Wire is wound tightly round each tooth of a motor core. At the core's ends it needs a support that insulates it and keeps the turns in place.

- Tooth: 14 mm wide. The core's bore has a radius of 55 mm, and the rotor passes through it. Heights count from the core's end face.
- On both sides of the tooth, slot insulation (a liner 0.5 mm thick, flat against the tooth) stands 4 mm high; the wire must not press on its edge.
- Winding: 48 turns of 1.32 mm wire, in a channel from about radius 57 to 77 mm, up to 10 mm deep.
- A 2.5 mm hole at radius 78.8 mm, on the tooth's centre line, is free for locating.
- Metal parts begin 20 mm from the core's end; the housing's bore, 83.5 mm in radius, surrounds the cap.
- Winding at up to 130 °C, where the drive trips; flame-retardant; 380 V.
- 24 a motor, 36,000 a year.

With 36,000 a year and walls on both sides of a channel, moulding is the natural process. Glass-filled PBT stays stiff under the tight wire, and the V0 grade is flame-retardant.

The wire runs over a saddle 6 mm high. Up to 4.2 mm it is just under 14 mm wide, to fit between the slot insulation on both sides. If it went straight up from there, the insulation's edge would stand over 0.5 mm proud of the saddle's side, and the tight wire would press on that edge. So from 4.2 mm up the saddle is 15.4 mm wide, and overhangs the insulation by about 0.2 mm on each side. Only 1.8 mm of height is left there, so its top edges are rounded to 1.5 mm. Between the walls the mould parts at that step. The faces below it have their draft the other way, and those of the walls lie up to 0.2 mm further back.

Two walls, 1.6 mm thick and 15 mm high, hold the turns between radii 56.8 and 77.1 mm; the crest of a full winding stands 1 mm above them. The inner wall starts at 55.2 mm, just behind the bore, so the rotor passes.

The saddle is hollow underneath, with a 2 mm roof, to avoid a thick lump that would sink as it cools. A 2.4 mm peg on a short foot drops into the core's hole and places the cap; the winding then holds it down.

The part in FreeCAD (millimetres):

```python
"""Tooth cap. It lies on the end of a tooth, between two liners: the end turns run over its saddle, between its two walls."""

import math

import FreeCAD as App
import Part
from FreeCAD import Vector

TOOTH_W = 14
PEG_AT = 78.8
PEG_D = 2.4
PEG_L = 3
LINER_OUT = 4
CAP_T, CAP_SADDLE_R, CAP_WALL, CAP_WALL_H, CAP_INNER, CAP_ROOT, CAP_OUTER = 2, 1.5, 1.6, 15, 55.2, 77.1, 81
CAP_STEP = LINER_OUT + 0.2  # from here up the saddle overhangs the liners, and keeps the wire off their edges
CAP_SADDLE_W = 15.55  # at z = 0; its draft leaves 15.4 at the step
CAP_SADDLE = CAP_STEP + 0.3 + CAP_SADDLE_R


def tapered_box(x, y, length, width, height, taper):
    """A block on z = 0 with its low corner at x, y. All four sides lean inward by the taper."""
    wires = []
    for z in (0, height):
        d = z * math.tan(math.radians(taper))
        x0, x1, y0, y1 = x + d, x + length - d, y + d, y + width - d
        wires.append(Part.makePolygon([
            Vector(x0, y0, z), Vector(x1, y0, z), Vector(x1, y1, z), Vector(x0, y1, z), Vector(x0, y0, z),
        ]))
    return Part.makeLoft(wires, True, True)


def rounded_rectangle(x, length, width, radius, z):
    """A wire round the middle x, 0 at height z."""
    dx, dy = length / 2 - radius, width / 2 - radius
    centres = [Vector(x + dx, dy, z), Vector(x - dx, dy, z), Vector(x - dx, -dy, z), Vector(x + dx, -dy, z)]
    arcs = [Part.makeCircle(radius, c, Vector(0, 0, 1), 90 * i, 90 * i + 90) for i, c in enumerate(centres)]
    edges = []
    for i, arc in enumerate(arcs):
        following = arcs[(i + 1) % 4]
        start = arc.valueAt(arc.LastParameter)
        end = following.valueAt(following.FirstParameter)
        edges += [arc, Part.makeLine(start, end)]
    return Part.Wire(edges)


def cap_hollow():
    """The room under the cap's saddle."""
    middle = (CAP_INNER + CAP_WALL + CAP_ROOT) / 2
    length, width = CAP_ROOT - CAP_INNER - CAP_WALL - 1, TOOTH_W - 2 * CAP_T
    height = CAP_SADDLE - CAP_T
    d = height * math.tan(math.radians(1))
    bottom = rounded_rectangle(middle, length, width, 1, 0)
    top = rounded_rectangle(middle, length - 2 * d, width - 2 * d, 1 - d, height)
    return Part.makeLoft([bottom, top], True, True)


def liner_room():
    """The room for the liners' ends, on both sides under the overhang. The mould's lower half fills it, so it narrows upward."""
    width = 4
    length = CAP_ROOT - CAP_INNER - CAP_WALL + 0.4
    x = (CAP_INNER + CAP_WALL + CAP_ROOT - length) / 2
    y = (TOOTH_W - 0.2) / 2
    return Part.makeCompound([tapered_box(x, start, length, width, CAP_STEP, 1) for start in (y, -y - width)])


inner_w, outer_w, hollow, beside = 19, 20, cap_hollow(), liner_room()

x = CAP_INNER + CAP_WALL / 2
low = CAP_SADDLE_W / 2
high = low - CAP_SADDLE / math.tan(math.radians(89))
profile = Part.makePolygon([
    Vector(x, -low, 0), Vector(x, low, 0), Vector(x, high, CAP_SADDLE), Vector(x, -high, CAP_SADDLE), Vector(x, -low, 0),
])
saddle = Part.Face(profile).extrude(Vector(CAP_ROOT - CAP_INNER, 0, 0))
top_edges = [e for e in saddle.Edges if e.CenterOfMass.z > CAP_SADDLE - 0.01 and e.BoundBox.XLength > 1]
saddle = saddle.makeFillet(CAP_SADDLE_R, top_edges)

foot_w = TOOTH_W - 3
foot = tapered_box(CAP_ROOT + CAP_WALL / 2, -foot_w / 2, CAP_OUTER - CAP_ROOT - CAP_WALL / 2, foot_w, CAP_T, 1)

walls = []
for start, width in ((CAP_INNER, inner_w), (CAP_ROOT, outer_w)):
    walls.append(tapered_box(start, -width / 2, CAP_WALL, width, CAP_WALL_H, 0.7))

cap = saddle.multiFuse([foot] + walls).removeSplitter()
cap = cap.cut(hollow).cut(beside)

peg_end_r = PEG_D / 2 - PEG_L * math.tan(math.radians(1))
peg = Part.makeCone(PEG_D / 2, peg_end_r, PEG_L, Vector(PEG_AT, 0, 0), Vector(0, 0, -1))
cap = cap.fuse(peg).removeSplitter()

result = cap
Part.show(result)
```
